We need the link that tilts at the end of a small robot's forearm and houses the motor that turns the tool. Measure from the point where pitch and roll axes cross.

It swings ±120° between two cheeks 42 mm apart; the throat behind it is 48 away. On the far side it takes a 40 x 50 x 6 bearing, starting 14.8 from the middle, and a Ø36 axle flange at 14.5, with four M3 on Ø28 at 75°, 105°, 255° and 285° from the roll axis and, on the same circle, two 3 mm dowels at 52° and 232°. On the near side, a 20 x 27 x 4 bearing lies from 16.5 to 20.5.

The Ø26 motor reaches from 23.5 ahead to 22.5 behind. Its Ø37 plate seats at 26, where a 2 mm dowel 16.5 above the roll axis clocks it, and a Ø45 housing is held at 37 by six M2 on Ø41, at 0°, ±45°, ±135° and 180° from the top. Flat leads leave through the near bearing. A 3 mm pin in the near cheek, 21 from the pitch axis on the side away from the forearm, reaches in to 18.5 from the middle and is the end stop. Peak torque is 12 N m. 600 a year.

The motor lies across the pitch axis, so the body is a short barrel, up to Ø58 and 41 mm wide, with a Ø45 nose. That leaves 0.5 mm to each cheek. It is sand-cast in A356 as a solid lump: every room inside is a round bore that has to be machined anyway, so a core would save little.

From the nose I bore the Ø37 plate seat, a Ø27 motor room and a Ø23 room for the encoder, which leaves about 3 mm of wall at its rear edge. Between motor room and axle face only 1 mm remains at the thinnest point. The axle's screws therefore stand above and below the motor, where their threads can be 7 mm deep, and the dowel holes are reamed only 3.3 mm deep.

A window behind the near bearing lets the leads out. An arc groove, 3.4 wide and 2.5 deep in the near face, runs over the stop pin and ends 2.5° beyond each limit. At the peak torque the pin presses its end with 12 / 0.021 = 570 N.

CAD program (build123d, mm):

```python
"""Wrist body."""

import math
from functools import cache
from types import SimpleNamespace as Sizes
from typing import NamedTuple
from build123d import *

PITCH_RANGE = (-120, 120)
OVERRUN = 2.5  # degrees from a software limit to its hard stop
STOCK = 2  # machining stock on castings
DRAFT = 1.2
SLOPE = math.tan(math.radians(DRAFT))
SEAT = 0.01  # play of a bearing ring that slides on, and interference of one that is pressed
BOND = 0.03  # play for retaining compound
PITCH = {2: 0.4, 2.5: 0.45, 3: 0.5, 4: 0.7, 5: 0.8, 6: 1, 12: 1, 30: 1}
POINT = 0.3  # length of a drill's point, in diameters
SERVO_20 = Sizes(side=26, lengths=(26, 12, 8), pilot_d=11, pilot=1.5, shaft_d=4, shaft=16, flat=10.7, pcd=15, screw=2, rotor_d=16)
WRIST_R, WRIST_HALF, NOSE_R, NOSE_END = 28.5, 20.5, 22.5, 37
PITCH_BEARING = (40, 50, 6)
SUPPORT_BEARING = (20, 27, 4)
PITCH_FLOOR = 14.5
STUB_PCD = 28
STUB_SCREWS = (75, 105, 255, 285)
STUB_DOWELS = (52, 232)
BEARING_FOOT = PITCH_FLOOR + 0.3
PITCH_STOP_R = 21
LEAD_WAY = (6, 12.8)
ROLL_BEARING = (25, 37, 7)
ROLL_MOTOR_Z = 23.5
ROLL_PLATE_Z = 26
ROLL_PLATE_D = ROLL_BEARING[1]
ROLL_DOWEL_R = 16.5
HOUSING_PCD = 41
HOUSING_ANGLES = (-45, 0, 45, 135, 180, 225)


def polar(r, angle):
    return (r * math.cos(math.radians(angle)), r * math.sin(math.radians(angle)))


def spaced(pcd, angles):
    return [polar(pcd / 2, a) for a in angles]


def corners(width, height, centre=(0, 0)):
    return [(centre[0] + i * width / 2, centre[1] + j * height / 2) for i, j in ((1, 1), (-1, 1), (-1, -1), (1, -1))]


def outline(points, plane=Plane.XY):
    """A closed sketch through (u, v) points; a third number rounds that corner."""
    face = Face(Wire.make_polygon([(*p[:2], 0) for p in points]))
    for u, v, radius in (p for p in points if len(p) > 2):
        face = face.fillet_2d(radius, [min(face.vertices(), key=lambda c: math.hypot(c.X - u, c.Y - v))])
    return face.moved(plane.location)


def half_section(points):
    """(radius, z) points, to be revolved about Z."""
    return outline(points, Plane.XZ)


def arc_slot(radius, start, end, width, plane=Plane.XY):
    with BuildSketch() as sketch:
        SlotArc(Edge.make_circle(radius, Plane.XY, start, end), width)
    return sketch.face().moved(plane.location)


def top(z, x=0):
    return Plane((x, 0, z), (1, 0, 0), (0, 0, 1))


def near(y, x=0, z=0, x_dir=(1, 0, 0)):
    return Plane((x, y, z), x_dir, (0, -1, 0))


def far(y, x=0, z=0):
    return Plane((x, y, z), (1, 0, 0), (0, 1, 0))


def ahead(x, z=0, x_dir=(0, 1, 0)):
    return Plane((x, 0, z), x_dir, (-1, 0, 0))


def drum(points, x=0, z=0):
    """Sketch and axis of a barrel along y, from (radius, y) points."""
    return outline(points, top(z, x)), Axis((x, 0, z), (0, 1, 0))


class Holes(NamedTuple):
    """A line of a hole table. kind: drilled, tapped, reamed, sunk (90 degrees), milled or bored (both with a flat floor)."""

    kind: str
    d: float
    depth: float
    face: Plane  # where the holes enter; its z points out of the work
    at: list = [(0, 0)]
    through: bool = False
    lead: float = 0  # lead-in chamfer
    cored: float = 0  # diameter that is open already
    corner: float = 0  # radius between the wall and a flat floor

    @property
    def drill_d(self):
        return {"tapped": self.d - PITCH.get(self.d, 0), "reamed": round(self.d - (0.2 if self.d > 3 else 0.1), 1)}.get(self.kind, self.d)

    @property
    def drill_depth(self):
        return self.depth + {"tapped": 2 * PITCH.get(self.d, 0), "reamed": 0.7}.get(self.kind, 0)

    def section(self):
        r, core = self.d / 2, self.drill_d / 2
        if self.kind == "sunk":
            return half_section([(0, 0), (r, 0), (0, -r)])
        foot = (r, -self.depth, self.corner) if self.corner else (r, -self.depth)
        wall = [(r + self.lead, 0), (r, -self.lead), foot] if self.lead else [(r, 0), foot]
        if self.through or self.kind in ("milled", "bored"):
            return half_section([(0, 0), *wall, (0, -self.depth)])
        step = [(core, -self.depth), (core, -self.drill_depth)] if core < r else []
        return half_section([(0, 0), *wall, *step, (0, -self.drill_depth - POINT * self.drill_d)])

    def places(self, lift=0, turn=0):
        """Where the screws or pins of these holes stand, lifted off the face."""
        return [self.face.location * Location((*p, lift), turn) for p in self.at]


def drill(table):
    """Cuts a hole table into the part that is being built."""
    for row in table.values():
        cutter = Solid.revolve(row.section(), 360, Axis.Z)
        add([cutter.moved(place) for place in row.places()], mode=Mode.SUBTRACT)


def face_off(plane, width=300, height=300, centre=(0, 0)):
    """Takes the machining stock off, down to a plane."""
    extrude(outline(corners(width, height, centre), plane), STOCK + 3, plane.z_dir, mode=Mode.SUBTRACT)


UP = (0, 0, 1)
ROLL_DRIVE = ahead(0, x_dir=UP)


@cache
def wrist_skin():
    side = WRIST_HALF + STOCK
    with BuildPart() as wrist:
        revolve(outline([(0, 0), (0, NOSE_R), (0.5 - NOSE_END - STOCK, NOSE_R), (-NOSE_END - STOCK - 1.5, 0)]), Axis.X)
        revolve(*drum([(0, -side), (WRIST_R, -side), (WRIST_R + side * SLOPE, 0), (WRIST_R, side), (0, side)]))
    return wrist.part


PITCH_GROOVE = (PITCH_STOP_R, 180 + PITCH_RANGE[0] - OVERRUN, 180 + PITCH_RANGE[1] + OVERRUN, 3.4)
PITCH_GROOVE_DEPTH = 2.5
ROLL_BRAKE_END = ROLL_MOTOR_Z - sum(SERVO_20.lengths[:2])
WRIST_HOLES = {
    "plate seat": Holes("bored", ROLL_PLATE_D + SEAT, NOSE_END - ROLL_PLATE_Z, ROLL_DRIVE.offset(NOSE_END), lead=0.3),
    "lead way": Holes("milled", LEAD_WAY[0], ROLL_PLATE_Z - 8, ROLL_DRIVE.offset(ROLL_PLATE_Z), [(0, -LEAD_WAY[1])]),  # the ribbons lie in it while the servo slides home
    "motor room": Holes("milled", SERVO_20.side + 1, ROLL_PLATE_Z - ROLL_BRAKE_END + 0.5, ROLL_DRIVE.offset(ROLL_PLATE_Z)),
    "encoder room": Holes("milled", SERVO_20.side - 3, SERVO_20.lengths[2], ROLL_DRIVE.offset(ROLL_BRAKE_END - 0.5)),
    "housing": Holes("tapped", 2, 6.5, ROLL_DRIVE.offset(NOSE_END), spaced(HOUSING_PCD, HOUSING_ANGLES)),
    "dowel": Holes("reamed", 2 + BOND, 4, ROLL_DRIVE.offset(ROLL_PLATE_Z), [(ROLL_DOWEL_R, 0)]),
    "bearing seat": Holes("bored", PITCH_BEARING[1] + BOND, WRIST_HALF - BEARING_FOOT, far(WRIST_HALF), lead=0.3),
    "stub seat": Holes("milled", PITCH_BEARING[1] - 3, BEARING_FOOT - PITCH_FLOOR, far(BEARING_FOOT)),
    "stub": Holes("tapped", 3, 7, far(PITCH_FLOOR), spaced(STUB_PCD, STUB_SCREWS)),
    "stub dowels": Holes("reamed", 3, 3.3, far(PITCH_FLOOR), spaced(STUB_PCD, STUB_DOWELS)),
    "support seat": Holes("bored", SUPPORT_BEARING[1] + BOND, SUPPORT_BEARING[2], near(-WRIST_HALF), lead=0.3),
    "cable window": Holes("milled", SUPPORT_BEARING[1] - 2.5, 12, near(-WRIST_HALF)),
}

with BuildPart() as wrist:
    add(wrist_skin())
    face_off(far(WRIST_HALF))
    face_off(near(-WRIST_HALF))
    face_off(ROLL_DRIVE.offset(NOSE_END))
    extrude(arc_slot(*PITCH_GROOVE, near(-WRIST_HALF)), PITCH_GROOVE_DEPTH, (0, 1, 0), mode=Mode.SUBTRACT)  # for the stop pin
    drill(WRIST_HOLES)

result = wrist.part
```
